- Job: carry the flux of three coils in a line reactor, as three legs on a lower yoke.
- Datum: centre of the lower yoke; x across, y to the rear, z up.
- Coil formers: on legs at x = 0 and ±50 mm; bore 25.4 x 26.4 mm at its tightest. Their tabs lie flat on the yoke's front and rear, 27 mm apart, from z = -11 to 14 mm.
- Upper yoke: underside at z = 78 mm, resting on 1.25 mm spacers on the legs.
- Foot screws: M4, right through at x = ±58 mm, z = 0.
- Earth screw: M4, from the rear at x = 30 mm, z = 0, entering 6 mm; needs bare metal.
- Flux: up to 0.88 mWb peak a leg at 60 Hz; stay below 1.4 T.
- Magnetic pull: 470 N peak a leg.
- Dry cabinet air at 50 °C.
- 10,000 a year.

Alternating flux calls for thin sheets, so this is a stamped, interlocked stack of 0.5 mm M400-50A.

- **Legs:** 25 x 26 mm leaves 0.2 mm a side in the former. Steel fills about 97% of that section, the rest being coating and air, so flux density is at most 0.88 mWb / (0.97 x 650 mm²) = 1.396 T, only just below 1.4 T. At 62.75 mm high they end 1.25 mm short of the upper yoke, which is the spacer's thickness.
- **Yoke:** 27 mm thick, one sheet more on each face than the legs. That brings it out to the tabs, while the legs keep their play. It is 28 mm high. The earth hole takes 4 mm of that over 11 mm of depth and 3.3 mm over the other 16 mm, so 756 - 97 = 659 mm² remains beside it. An outer leg's flux passes there, at up to 0.88 mWb / (0.97 x 659 mm²) = 1.38 T.
- **Holes:** 4.3 mm at x = ±58 mm, in the corners below the outer legs. The earth hole is tapped M4, 11 mm deep, and kept free of varnish, so the screw touches the bare edges of the sheets.

CAD program (OpenSCAD, mm):

```openscad
// E stack.

$fn = 96;

LEG = 25;
LEG_PITCH = 50;
STACK = 26;
YOKE = 28;
WINDOW = 64;
LAMINATION = 0.5;
YOKE_D = STACK + 2 * LAMINATION;  // one more sheet on each face brings the yokes out to the tabs
GAP = 1.25;
LEG_H = WINDOW - GAP;
CORE_W = 2 * LEG_PITCH + LEG;
BOLT_X = 58;
CLOSE_HOLE = 4.3;
BOLT_D = 4;
BOLT_LEAD = 0.7;
STRAP_X = 30;
EARTH_TAP_L = 11;
LEG_XS = [-LEG_PITCH, 0, LEG_PITCH];

tapped = true;
eps = 0.01;

module i_stack(tapped = true) {
    difference() {
        rotate([90, 0, 0])
            linear_extrude(YOKE_D, center = true)
                difference() {
                    square([CORE_W, YOKE], center = true);
                    for (x = [-BOLT_X, BOLT_X])
                        translate([x, 0]) circle(d = CLOSE_HOLE);
                    translate([STRAP_X, 0]) circle(d = BOLT_D - BOLT_LEAD);
                }
        if (tapped)
            // M4, kept free of varnish: an earth screw bears on the bare edges of the sheets
            translate([STRAP_X, YOKE_D / 2 + eps, 0])
                rotate([90, 0, 0])
                    cylinder(d = BOLT_D, h = EARTH_TAP_L + eps);
    }
}

union() {
    i_stack(tapped);
    // the legs run eps into the yoke
    for (x = LEG_XS)
        translate([x - LEG / 2, -STACK / 2, YOKE / 2 - eps])
            cube([LEG, STACK, LEG_H + eps]);
}
```
